This is the body-side half of a toy robot's hollow left leg, which swings 8 degrees each way. Datum: x inward from the leg's seam, y back, z up from the floor.

- Hip axle: 5 mm, at y 13, z 117. It ends 4 mm inside the outer half, whose bore carries it too. A 9 mm E-clip sits on it at x 0.4 to 1.1 and is fitted last, from above.
- Pelvis: its side, 46 mm in radius about y 3, z 140, needs the thigh flat at x 12.
- Strut inside the leg: x 0.2 to 9, 9 mm wide. It turns on a fixed 4 mm axle at y 1, z 117 and leaves upward.
- Ankle pin: 3 mm, at y 17, z 29; the foot's boss ends at x 19.3.
- Outer half: screw bosses with 4.2 mm noses at (y, z) -14.8, 88.5; -4.5, 42.5; 15, 102; 25, 51. They take 2.3 × 8 mm tapping screws with 4.4 mm heads.
- The other leg begins beyond x 28.
- Load: up to 50 N along the leg if the foot is held.
- 60,000 a year.

The leg is a link and a cover at once, so I make it a moulded ABS shell with 1.6 mm walls, pulled inward from the seam.

- **Hip:** a pillar carries a bore, 5.15 mm at the flat at x 12, almost to the seam. Draft widens it to 5.4 mm there, so alone it would let the ankle sway about 2.5 mm each way. The outer half's bore narrows again round the axle's end, and the 15 mm between the two tight ends halves that sway.
- **Clip:** a slot 9.6 mm wide opens upward at the seam, so the closed leg slides on first and the clip follows.
- **Strut:** a window 10.6 mm wide lets it out at the top. Its axle stands still while the leg turns about a point 12 mm behind, so it shifts 12 × sin 8° = 1.7 mm up and down in the leg. The axle's slot is 9 mm high, which leaves about 0.8 mm at each end.
- **Ankle:** a 6 mm boss with a 3.2 mm bore faces the foot at x 19.5, with 0.2 mm of play.
- **Screws:** four deep wells hide the heads on the side toward the other leg.

The model, in CadQuery:

```python
"""Left leg inner. Here x runs outward from the seam, against the brief's x, so this half lies at negative x; y and z are the brief's."""

import math
import cadquery as cq


def oblong(u0, u1, v0, v1, radius=0):
    return [(u0, v0, radius), (u1, v0, radius), (u1, v1, radius), (u0, v1, radius)]


WALL = 1.6
DRAFT = 1.0
RIB_DRAFT = 0.6
SEAM = 0.2  # the line that shows between two half shells; their bosses touch
FIT = 0.2  # running clearance on a diameter
LEAD_IN = 0.4
TRIM = 1.2
RELIEF = 0.6  # bands and plates that stand out of a shell
CLEAR_D = 2.5
WELL_D = 5.2
BOSS_D, WELL_BOSS_D = 4.8, 7.6
NOSE_D, NOSE_L = 4.4, 1.0  # each boss has a nose that pilots it in the other half
SEAT = 2.4  # from the seam to the screw's head
HIP = (13, 117)
ANKLE = (17, 29)
LINK_SPACING = 12
STRUT_HIP = (HIP[0] - LINK_SPACING, HIP[1])
LEG_X = 28
LEG = (  # height, front, back, inner side, outer side, fullness
    (24, -16, 37, -24.3, 23, 2.5), (35, -15.5, 35.5, -24.3, 22.7, 2.5), (44, -14.7, 33, -22.8, 20.8, 2.4), (56, -14.5, 28, -19, 16.5, 2.4),
    (67, -16.3, 24.5, -17, 14.4, 2.4), (77, -18, 23.5, -16.8, 13.5, 2.4), (86, -19, 24, -17.7, 13.6, 2.4), (96, -18.3, 24, -17.3, 13.1, 2.4),
    (108, -15, 22.7, -16.5, 11.7, 2.4), (117, -10.7, 20.3, -15.5, 9, 2.4), (122, -6, 16.5, -13.5, 5.5, 2.4), (124.5, 0, 10.5, -10, 2.5, 2.4))
THIGH_FLAT, PELVIS_CENTRE, PELVIS_R = -12, (3, 140), 46
THIGH_RIB = oblong(-1, 4.5, 101, 118, 2.7)
KNEE, KNEE_DISC_D, KNEE_DISC_X = (7, 76.5), 20, (-18.8, 16.5)
KNEE_CAP = ((66.5, -15, -4, -5, 2.5, 2.4), (69, -18, -3, -10, 6.8, 2.6), (75, -19.3, -2, -13, 9.8, 2.8), (81, -19.2, -3, -10.8, 7.6, 2.8), (83, -17.8, -4, -7, 4, 2.6))
KNEE_PAD = [(0, 69.6, 9), (6.5, 70.3, 5), (6.5, 81, 4), (0, 81.3, 9), (-9.9, 81, 4), (-9.9, 70.3, 6)]  # (x, z)
LEG_BANDS = [[(-25, 87), (-13, 85.5, 10), (-7, 80.5, 5), (5, 80.5), (5, 77.2), (-25, 77.2)],
             [(-25, 75.8), (5, 75.8), (5, 72.5), (-8, 72.5, 3), (-13, 64.5, 6), (-25, 62)],
             [(-22, 45), (-11, 42.5, 12), (-1.5, 33.5, 3), (2, 34), (7, 46.5, 12), (27, 46.5, 12), (32, 36), (42, 41), (42, 20), (-22, 20)]]
HEM = [(-22, 39), (-12, 36, 10), (-1, 28.5, 8), (28, 28.5, 8), (42, 35), (42, 10), (-22, 10)]
ANKLE_DISC_D, ANKLE_DISC_X, ANKLE_GAP = 27, (-25.7, 24.7), (-21.3, 21)
LEG_SCREWS = [(-14.8, 88.5, 7), (-4.5, 42.5, 12), (15, 102, 8), (25, 51, 8)]
STRUT_X = -9
HIP_AXLE_D = 5
HIP_AXLE_L = 64
HIP_FIT = 0.15
STRUT_AXLE_D = 4
EYE_WALL = 1.8
CLIP_D = 9
CLIP_X = -1.1
ANKLE_PIN_D = 3
ANKLE_PIN_L = 45
ANKLE_BOSS_X = 19.5


def lean(depth, angle=DRAFT):
    return abs(depth) * math.tan(math.radians(angle))


def outline(work, corners, grow=0.0):
    """A closed wire on the workplane through corners (u, v, radius), grown all round."""
    flat = [cq.Vector(c[0], c[1]) for c in corners]
    hand = math.copysign(1, sum(a.cross(b).z for a, b in zip(flat, flat[1:] + flat[:1])))
    turns = []
    for k, corner in enumerate(corners):
        come, go = (flat[k] - flat[k - 1]).normalized(), (flat[(k + 1) % len(flat)] - flat[k]).normalized()
        turn = math.atan2(come.cross(go).z, come.dot(go))
        out = cq.Vector((come + go).y, -(come + go).x).normalized() * hand
        side = math.copysign(1, turn * hand)
        tip = flat[k] + out * (grow / math.cos(turn / 2))
        radius = max(corner[2] + grow * side, 0.2) if corner[2:] and corner[2] else 0
        back = radius * abs(math.tan(turn / 2))
        turns.append((tip - come * back, tip - out * (side * radius * (1 / math.cos(turn / 2) - 1)), tip + go * back))
    work = work.moveTo(turns[0][0].x, turns[0][0].y)
    for (start, middle, end), following in zip(turns, turns[1:] + turns[:1]):
        if (end - start).Length > 1e-6:
            work = work.threePointArc(middle, end)
        work = work.lineTo(following[0].x, following[0].y)
    return work.close()


def prism(plane, corners, *levels, draft=0.0):
    """The outline drawn through two or three levels along the plane's normal. It has its size at the last level but one, and narrows from there by draft (a negative draft widens it)."""
    return cq.Solid.makeLoft([outline(cq.Workplane(plane).workplane(offset=level), corners, -lean(level - levels[-2], draft)).val() for level in levels], True)


def turned(centre, profile):
    """The profile (radius, level, corner radius) revolved about the line along x through centre (y, z)."""
    return outline(cq.Workplane("YX", origin=(0, *centre)), profile).revolve(360, (0, 0, 0), (0, 1, 0)).val()


def post(centre, d, start, end, draft=0.0):
    """A round post or hole of diameter d at start, which widens toward end by draft."""
    return turned(centre, [(0, start), (d / 2, start), (d / 2 + lean(end - start, draft), end), (0, end)])


def running(steps):
    """The sums of the steps so far, from 0."""
    run = [0]
    for step in steps:
        run.append(run[-1] + step)
    return run


def eased(rows, count):
    """Rows at even steps, on curves that pass through the given ones and never overshoot them."""
    steps = [math.hypot(b[0] - a[0], max(abs(v - u) for u, v in zip(a[1:5], b[1:5]))) for a, b in zip(rows, rows[1:])]
    rates = [[(v - u) / h for u, v in zip(a, b)] for a, b, h in zip(rows, rows[1:], steps)]
    slopes = [rates[0], *([2 * p * q / (p + q) if p * q > 0 else 0 for p, q in zip(a, b)] for a, b in zip(rates, rates[1:])), rates[-1]]
    run, out = running(steps), []
    for i in range(count):
        s = run[-1] * i / (count - 1)
        k = min(sum(r <= s for r in run), len(steps)) - 1
        t, h = (s - run[k]) / steps[k], steps[k]
        out.append([(1 + 2 * t) * (1 - t) ** 2 * a + t * (1 - t) ** 2 * h * p + t * t * (3 - 2 * t) * b + t * t * (t - 1) * h * q
                    for a, b, p, q in zip(rows[k], rows[k + 1], slopes[k], slopes[k + 1])])
    return out


def section(station, u0, u1, low, high, power):
    """One section of a sculpted body, at height station: u0 to u1 wide on the seam, low to high across it. Fullness 2 is an ellipse and 6 nearly square; both halves lean in from the seam."""
    middle, half, edges = (u0 + u1) / 2, (u1 - u0) / 2, []
    for rise in (low, high):
        slant, fine = min(lean(rise, 2 * DRAFT), 0.6 * half), []
        for k in range(401):
            c, up = math.cos(k * math.pi / 400), math.sin(k * math.pi / 400) ** (2 / power) if 0 < k < 400 else 0
            fine.append(complex(middle + (half - slant * up) * math.copysign(abs(c) ** (2 / power), c), rise * up))
        run = running(abs(b - a) for a, b in zip(fine, fine[1:]))
        points = [fine[0]]
        for k in range(1, 12):
            s = run[-1] * k / 12
            i = sum(r <= s for r in run) - 1
            points.append(fine[i] + (fine[i + 1] - fine[i]) * (s - run[i]) / (run[i + 1] - run[i]))
        points.append(fine[-1])
        ways = [cq.Vector(way * rise, -slant, 0).normalized() * (run[-1] / 12) for way in (1, -1)]
        edges.append(cq.Edge.makeSpline([cq.Vector(p.imag, p.real, station) for p in points], ways, parameters=list(range(13)), scale=False))
    return cq.Wire.assembleEdges(edges)


def sculpted(rows, inset=0.0, open_start=False):
    """A smooth body lofted upward through rows (height, front, back, inner side, outer side, fullness); the mould opens along x.
    With inset it lies that far inside (a room) or, if negative, outside (a trim)."""
    fine, even = eased(rows, 1500), eased(rows, max(12, 2 * len(rows)))
    first, last = rows[0][0], rows[-1][0]
    start, end = first + (-abs(inset) / 2 if open_start else inset * (1 if inset > 0 else 0.5)), last - inset * (1 if inset > 0 else 0.5)
    sections = []
    for row in even:
        station = start + (row[0] - first) * (end - start) / (last - first)
        if inset:
            near = [(r, math.copysign(math.sqrt(inset ** 2 - (r[0] - station) ** 2), inset)) for r in fine if abs(r[0] - station) < abs(inset)]
            pick = min if inset > 0 else max
            sides = [way * pick(way * r[i] - depth for r, depth in near) for i, way in ((1, -1), (2, 1), (3, -1), (4, 1))]
            row = [station, *sides, min(near, key=lambda n: abs(n[0][0] - station))[0][5]]
        sections.append(section(*row))
    body = cq.Solid.makeLoft(sections)
    if inset < 0:
        return body
    return body.intersect(prism("YZ", oblong(-99, 99, start + 0.02, end - 0.02), -60, 0, 60, draft=DRAFT))  # its flat ends lean too


def pillar(centre, d, reach):
    """A round boss across the seam, which thickens toward both shells."""
    wide = d / 2 + lean(reach, RIB_DRAFT)
    return turned(centre, [(0, -reach), (wide, -reach), (d / 2, 0), (wide, reach), (0, reach)])


def pin_hole(centre, d, start, end):
    """For a cross pin, through two halves: it has its size at both ends, and widens to the seam."""
    return turned(centre, [(0, start), (d / 2, start), (d / 2 + lean(max(-start, end), RIB_DRAFT), 0), (d / 2, end), (0, end)])


def screw_bosses(screws, way, reach):
    """For each screw a wide boss on the side `way`, which takes its head, and a slim one on the other."""
    flare = lean(reach, RIB_DRAFT)
    return cq.Workplane().add([
        turned(s[:2], [(0, -way * reach), (BOSS_D / 2 + flare, -way * reach), (BOSS_D / 2, 0), (WELL_BOSS_D / 2, 0),
                       (WELL_BOSS_D / 2 + flare, way * reach), (0, way * reach)]) for s in screws])


def wells(screws, way, reach):
    """Socket for the nose, clearance hole and the well for the head."""
    socket = NOSE_D / 2 + 0.05
    return cq.Workplane().add([
        turned(s[:2], [(0, 0), (socket + 0.3, 0), (socket, way * 0.4), (socket, way * NOSE_L), (CLEAR_D / 2, way * NOSE_L), (CLEAR_D / 2, way * SEAT),
                       (WELL_D / 2, way * SEAT), (WELL_D / 2 + lean(reach, RIB_DRAFT), way * reach), (0, way * reach)]) for s in screws])


def thigh_flat(grow):
    """The room that the pelvis takes from the thigh."""
    x = THIGH_FLAT + grow
    return turned(PELVIS_CENTRE, [(0, x), (PELVIS_R + grow / 2, x), (PELVIS_R + 12 + grow / 2, x - 10), (0, x - 10)])


def side_disc(centre, d, base, face):
    """An ornamental disc with a bevelled rim and a sunk middle."""
    out = math.copysign(1, face - base)
    return turned(centre, [(0, base), (d / 2, base), (d / 2 - 0.1, face - out * 2.8), (d / 2 - 3, face, 0.8), (d / 2 - 4.6, face), (d / 2 - 5.2, face - out * 0.5), (0, face - out * 0.3)])


def leg_shell():
    room = (
        cq.Workplane(obj=sculpted(LEG, WALL, True))
        .cut(thigh_flat(WALL))
        .union(turned(KNEE, [(0, KNEE_DISC_X[0] + 2), (6.3, KNEE_DISC_X[0] + 2), (8.3, -11), (8.3, 8), (6.3, KNEE_DISC_X[1] - 2), (0, KNEE_DISC_X[1] - 2)]))
        .union(cq.Workplane().add([post(ANKLE, ANKLE_DISC_D - 2 * WALL + 0.6, x * 1.02, x / 4, RIB_DRAFT) for x in ANKLE_GAP]))
        .cut(cq.Workplane().add([post(ANKLE, ANKLE_DISC_D + 1.6, x, 1.3 * x, 10) for x in ANKLE_GAP]))
        .cut(screw_bosses(LEG_SCREWS, -1, 26))
        # Bearing of the hip axle in both halves, and the pad that backs the strut
        .cut(pillar(HIP, HIP_AXLE_D + 2 * EYE_WALL, 15))
        .cut(post(STRUT_HIP, STRUT_AXLE_D + 2, 0, 12, DRAFT))
    )
    relief = sculpted(LEG, -RELIEF, True)
    shell = (
        cq.Workplane(obj=sculpted(LEG))
        .union(cq.Workplane().add([relief.intersect(prism("YZ", band, -30, 0, 30, draft=DRAFT)) for band in LEG_BANDS]))
        .union(cq.Workplane(obj=sculpted(LEG, -2 * RELIEF)).intersect(prism("YZ", THIGH_RIB, 3, 16, draft=2 * DRAFT)))
        .union(cq.Workplane(obj=sculpted(KNEE_CAP)))
        .union(cq.Workplane(obj=sculpted(KNEE_CAP, -TRIM)).intersect(prism("XZ", KNEE_PAD, 21, 13, draft=-10)))
        .union(cq.Workplane().add([side_disc(KNEE, KNEE_DISC_D, x / 2, x) for x in KNEE_DISC_X]))
        .union(cq.Workplane().add([post(ANKLE, ANKLE_DISC_D + 0.8, x + math.copysign(0.6, x), x / 3, RIB_DRAFT) for x in ANKLE_GAP]))
        .cut(thigh_flat(0))
        .union(post(HIP, HIP_AXLE_D + 3, THIGH_FLAT, THIGH_FLAT / 2, DRAFT))
        .cut(room)
    )
    # The hem leans both ways from the backs of the ankle discs
    hem = [(-30, 0), (ANKLE_GAP[0], -0.35), (0, 0), (ANKLE_GAP[1], -0.35), (30, 0)]
    return (
        shell
        .cut(cq.Solid.makeLoft([outline(cq.Workplane("YZ", origin=(x, 0, 0)), HEM, grow).val() for x, grow in hem], True))
        .union(cq.Workplane().add([side_disc(ANKLE, ANKLE_DISC_D, base, face) for base, face in zip(ANKLE_GAP, ANKLE_DISC_X)]))
        .union(cq.Workplane().add([post(ANKLE, 6, side * ANKLE_BOSS_X, side * 22.5, DRAFT) for side in (-1, 1)]))
        .cut(post(ANKLE, ANKLE_PIN_D + FIT, -ANKLE_PIN_L / 2 - 0.2, ANKLE_PIN_L / 2 + 0.2))
        .cut(pin_hole(HIP, HIP_AXLE_D + HIP_FIT, THIGH_FLAT - 1, HIP_AXLE_L / 2 - LEG_X + 0.5))
    )


def make_left_leg_inner():
    play, slot = lean(LINK_SPACING, 10), CLIP_D / 2 + 0.3
    y, z = STRUT_HIP
    return (
        leg_shell()
        .intersect(cq.Workplane("YZ", origin=(-SEAM / 2, 0, 0)).rect(300, 300).extrude(-60))
        .cut(wells(LEG_SCREWS, -1, 27))
        .cut(mouth(HIP, HIP_AXLE_D + HIP_FIT, THIGH_FLAT, -1))
        .cut(prism("YZ", oblong(HIP[0] - slot, HIP[0] + slot, HIP[1] - slot, HIP[1] + 15, slot - 0.1), CLIP_X - 0.1, 0))  # the E-clip goes in from above
        # The strut leaves by the top, and its axle passes through a slot
        .cut(prism("YZ", oblong(y - 5.3, y + 5.3, z - 1, z + 12, 1), STRUT_X - 0.7, 0, draft=-DRAFT))
        .cut(prism("YZ", oblong(y - 2.5, y + 2.5, z - 2.4 - play, z + 2.4 + play, 2.4), -15, -8))
    )


def mouth(centre, d, face, way):
    """The lead-in of a cross bore, in a face that looks along `way`."""
    return turned(centre, [(0, face - way * (LEAD_IN + 0.2)), (d / 2 - 0.2, face - way * (LEAD_IN + 0.2)), (d / 2 + LEAD_IN + 0.1, face + way * 0.1), (0, face + way * 0.1)])


result = make_left_leg_inner()
```
